A motor's stator core is earthed through one small terminal, which leads from the core to the green-yellow wire. Position is given from the motor's axis and the core's rear face.

- The core is a welded stack of steel sheets, 57 mm across. The terminal is fixed to its rim, without touching the windings inside.
- The earth wire ends in a crimp splice with a 1.0 mm bore. The splice stands upright 4.8 mm behind the core's rear face and 5.7 mm to one side of the axis. Its lower end is 30 mm above the axis, and the terminal must reach at least 3 mm into it.
- Resin is later moulded round everything below the splice; its surface is 30 mm above the axis there.
- It must carry a fault current until the amplifier trips.
- 50,000 a year.

The joint to the core has to survive moulding and last the motor's life, so I weld it. Soft C10C steel wire welds readily to the core's sheets and still crimps. The splice's bore sets the wire at 1 mm.

One square bend makes the whole part. The upright leg rises 5.1 mm from the wire's centreline on the rim to 33.5 mm above the axis, so 3.5 mm of it stand in the splice. The other leg runs 10.8 mm forward: 4.8 mm to reach the core and 6 mm along its rim for the weld seam, across many sheets and not just the last one.

The bend has a centreline radius of 1.5 mm, which is 1 mm inside, equal to the wire. The lying leg's top is 28.9 mm above the axis, so about 1 mm of resin covers it.

The part in FreeCAD (millimetres):

```python
"""Earth pin.

The origin is the corner where the two legs' centrelines meet: 4.8 behind the core's rear face, 28.4 above
the motor's axis and 5.7 to one side of it. x points forward, along the core, and z up.
"""

import math
import FreeCAD as App
import Part
from FreeCAD import Vector

X_FRONT_BEARING = -10
RETAINER_T = 1.2
CORE_OD = 57
SHEET_T = 0.35
SHEETS = 134
STACK = SHEETS * SHEET_T
CHEEK_H = 6.2
END_WALL = 1.3
PAD_GAP = 1.6
X_END_WALL = X_FRONT_BEARING - RETAINER_T - PAD_GAP
X_CORE_FRONT = X_END_WALL - END_WALL - CHEEK_H
X_CORE_REAR = X_CORE_FRONT - STACK
X_OUTLET = -72
LEAD_PITCH = 3.8
PIN_D = 1
PIN_BEND = 1.5
PIN_TOP = 33.5
EARTH_SEAM = 6
LEAD_OFFSETS = [(k - 1.5) * LEAD_PITCH for k in range(4)]
EARTH_OFFSET = LEAD_OFFSETS[-1]
EARTH_Y = math.sqrt((CORE_OD / 2 + PIN_D / 2) ** 2 - EARTH_OFFSET ** 2)  # where the earth pin lies on the core's rim
EARTH_PIN = (X_CORE_REAR + EARTH_SEAM - X_OUTLET, PIN_TOP - EARTH_Y)


def terminal_pin(run, height):
    """A wire bent square at the origin: one leg runs along x, the other stands up."""
    upright = Part.makeCylinder(PIN_D / 2, height - PIN_BEND, Vector(0, 0, PIN_BEND))
    circle = Part.makeCircle(PIN_D / 2, Vector(0, 0, PIN_BEND), Vector(0, 0, -1))
    bend = Part.Face(Part.Wire(circle)).revolve(Vector(PIN_BEND, 0, PIN_BEND), Vector(0, -1, 0), 90)
    leg = Part.makeCylinder(PIN_D / 2, run - PIN_BEND, Vector(PIN_BEND, 0, 0), Vector(1, 0, 0))
    return upright.multiFuse([bend, leg]).removeSplitter()


result = terminal_pin(*EARTH_PIN)
Part.show(result)
```
